This piece sits inside the left elbow of a robot that children touch. It holds a bearing and closes the gap in the crook of the arm.

Datum: the elbow axis and the forearm's middle plane; x points down the upper arm, y to the front, z to the torso.
- It stands on the upper arm's plate at z 6.5, with two screw places at (-4, ±19). The plate is 3 mm thick. It comes down the arm 30 mm wide and ends in a full disc of 27.5 mm radius about the axis, which takes the screws; whatever reaches below z 6.5 must pass outside its edge.
- The servo case reaches z 14.5. Its 25 mm output disc turns in a 25 x 32 x 4 bearing at z 15 to 19.
- The forearm's hub turns round it: bore radius 30.5, cheeks at z ±19.5. Its opening begins 85° to 140° from x, as the arm bends, and leaves the front open from there to the crook's floor.
- The crook's floor lies at y 17.5 and ends at x -34.
- No gap may admit a finger.
- A 50 N side pull on the hand loads the bearing with 290 N radially.
- 30 a year.

Two jobs meet in one awkward shape: a bearing seat, and a curved screen that stays still while the forearm turns round it. Printing in PA12 powder makes both in one piece.

The screen is a sector of a drum, 29.8 mm in radius with a 2 mm wall, from 75° to 146°, so it still lies 10° under the hub's edge when the arm is straightest. It leaves 0.7 mm to the hub's bore and 0.5 mm to each cheek, too little for a finger. A short tab carries it on to the crook's floor.

The bearing sits in a ring 41 mm across, 0.3 mm clear of the servo. Its seat is milled to 32.1 mm, because a printed bore is not round enough, and the bearing is glued in. The program draws the part as printed, with a bore of 31 mm: that leaves 0.55 mm a side for the mill, where a bore printed at the seat's own size would leave nothing.

Two 8 mm pillars carry the ring and take thread-forming screws from below. Each gets 145 N, 10.5 mm above its foot: 1.5 N m, or about 30 MPa. That is under the nylon's strength of about 45 MPa. The same moment pulls each screw with about 380 N, which is to be tested.

The part in build123d (millimetres):

```python
"""Left elbow guard."""

import math
from functools import cache
from build123d import *

def sin(degrees):
    return math.sin(math.radians(degrees))


def cos(degrees):
    return math.cos(math.radians(degrees))


def around(radius, *angles):
    return [(radius * cos(a), radius * sin(a)) for a in angles]


SEAM = 0.3  # between the bearing's ring and the servo
PILOT = {2.2: 1.7, 2.9: 2.3, 3.5: 2.8}  # pilot holes for thread-forming screws
SERVO_UP = 8
HORN_D = 25
LINK_X = 221.5
FOREARM = 165
FOREARM_X = 228
FOREARM_W = 48
CHEEK = 4.5
FOREARM_OUTLINE = (33.5, 23, FOREARM, -1400, -700)
HUB_BORE_R = 30.5
ELBOW_PLAY = 0.7
DRUM_SWEEP = (75, 146)
GUARD_WALL = 2
CROOK_FLOOR = 17.5
GUARD_SCREWS = [(-4, 19), (-4, -19)]
HORN_BEARING = (HORN_D, 32, 4)  # bearing 6705 round the horn
PRINT_BORE = 31  # leaves 0.55 a side to mill
UP = (Align.CENTER, Align.CENTER, Align.MIN)
CUT, KEEP = Mode.SUBTRACT, Mode.INTERSECT


def pins(places, d, z0, z1, mode=Mode.ADD, on=Plane.XY):
    """Round bosses or holes from z0 to z1, at places on a plane."""
    with Locations(*[on.location * Pos(x, y, min(z0, z1)) for x, y in places]):
        Cylinder(d / 2, abs(z1 - z0), align=UP, mode=mode)


def rod(d, z0, z1, mode=Mode.ADD, on=Plane.XY):
    pins([(0, 0)], d, z0, z1, mode, on)


def slab(outline, z0, z1, on=Plane.XY):
    """A tool body: the outline from z0 to z1 above a plane."""
    with BuildPart() as tool:
        extrude(on.offset(z0) * outline, z1 - z0, dir=on.z_dir)
    return tool.part


HUB_R = FOREARM_OUTLINE[0]
GUARD_FOOT, GUARD_TOP, GUARD_SEAT = FOREARM_X - LINK_X, FOREARM_W / 2 - CHEEK - 0.5, HORN_BEARING[1] + 0.1
GUARD_PLATE = GUARD_FOOT + SERVO_UP + SEAM


@cache
def make_left_elbow_guard():
    """About the elbow axis, in the forearm's middle plane. Its drum closes the crook under the hub's lip, and its plate holds the horn's bearing."""
    drum = HUB_BORE_R - ELBOW_PLAY
    with BuildSketch() as sector:
        Polygon((0, 0), *around(2 * drum, *DRUM_SWEEP), align=None)
        Circle(drum, mode=KEEP)
    with BuildPart() as guard:
        add(slab(sector.sketch, -GUARD_TOP, GUARD_TOP))
        with Locations((-HUB_R - 0.2, CROOK_FLOOR, 0)):
            Box(10, GUARD_WALL, 2 * GUARD_TOP, align=(Align.MIN, Align.MAX, Align.CENTER))  # meets the crook's floor
        rod(2 * (drum - GUARD_WALL), -GUARD_TOP, GUARD_PLATE, CUT)
        rod(GUARD_SEAT + 9, GUARD_PLATE, GUARD_TOP)
        pins(GUARD_SCREWS, 8, GUARD_FOOT, GUARD_TOP)
        pins(GUARD_SCREWS, PILOT[2.9], GUARD_FOOT, GUARD_PLATE - 0.5, CUT)
        rod(PRINT_BORE, GUARD_PLATE, GUARD_TOP, CUT)  # as printed; then milled to GUARD_SEAT
    return guard.part


result = make_left_elbow_guard()
```
